The two arms of a toy robot's lifting fork are only pressed onto their shaft, and a side knock could spread them. This part links their lower ends. It also rests on two ramps to stop the fork at floor level.

Measured from the centreline, in mm:
- Arms 4 thick, centred at ±15. Each has a slot open to the rear, 8 deep, narrowed by ribs from 2.6 to 2.3.
- Ramps 4 thick, centred at ±28. With the fork down, the slots' plane lies flat on them. The ramps run on for 25 beyond the slots' mouths.
- The fork presses down with about 3 N in all. A side knock on one arm is 10 N.
- Fitted after both arms, by hand, from behind them; no glue.
- Indoor floors. 10,000 a year.

To lock the arms both ways, the tie is cross-lapped with them. Its own slots open forward, 4.1 mm wide and 8 mm deep, and meet the arms' 8 mm slots, so the tie is 16 mm deep. Each arm then has only 0.05 mm of play a side before the tie holds it. The slots' mouths flare by 0.4 mm to help the tie start.

It is 64 mm long. The ramps' outer faces are at ±30 mm, so 2 mm is left over at each end, and the 2 mm corner radii fall outside the contact. The 16 mm depth also stays within the 25 mm of ramp.

The arms' slots set 2.5 mm plywood, cut by laser. From ramp to arm is 13 mm, so half the fork's push gives 1.5 x 13 / (8 x 2.5² / 6) = 2.3 MPa even at the slotted section.

The part in CadQuery (millimetres):

```python
"""Toe tie. Origin in the middle of its rear edge. Its laps lock both arms on the shaft, and its ends are the fork's lower stop."""

import cadquery as cq

THIN = 2.5                  # birch modelling ply: decks, panels, cap, ties, key, washers
THICK = 4                   # all that stands fore and aft
PLAY = 0.1                  # slots are this much over their sheet
LEAD_IN = 0.4               # flare on each side of a slot's mouth
FLAT_FROM = 10.5
FORK_W = 2 * (FLAT_FROM + THIN + THICK)
TOE_TIE_W = 16
TOE_TIE_L = 64


def lap(sheet, depth):
    """A cross-lap slot for a sheet, from its mouth at the origin along +y."""
    w = (sheet + PLAY) / 2
    return (
        cq.Workplane("XY")
        .polyline([(-w - LEAD_IN, 0), (w + LEAD_IN, 0), (w, LEAD_IN), (w, depth), (-w, depth), (-w, LEAD_IN)])
        .close()
        .extrude(THIN)
    )


slot = lap(THICK, TOE_TIE_W / 2).rotate((0, 0, 0), (0, 0, 1), 180)
slot_x = (FORK_W - THICK) / 2

tie = (
    cq.Workplane("XY")
    .box(TOE_TIE_L, TOE_TIE_W, THIN, centered=(True, False, False))
    .edges("|Z")
    .fillet(2)
    .cut(slot.translate((-slot_x, TOE_TIE_W, 0)))
    .cut(slot.translate((slot_x, TOE_TIE_W, 0)))
)

result = tie
```
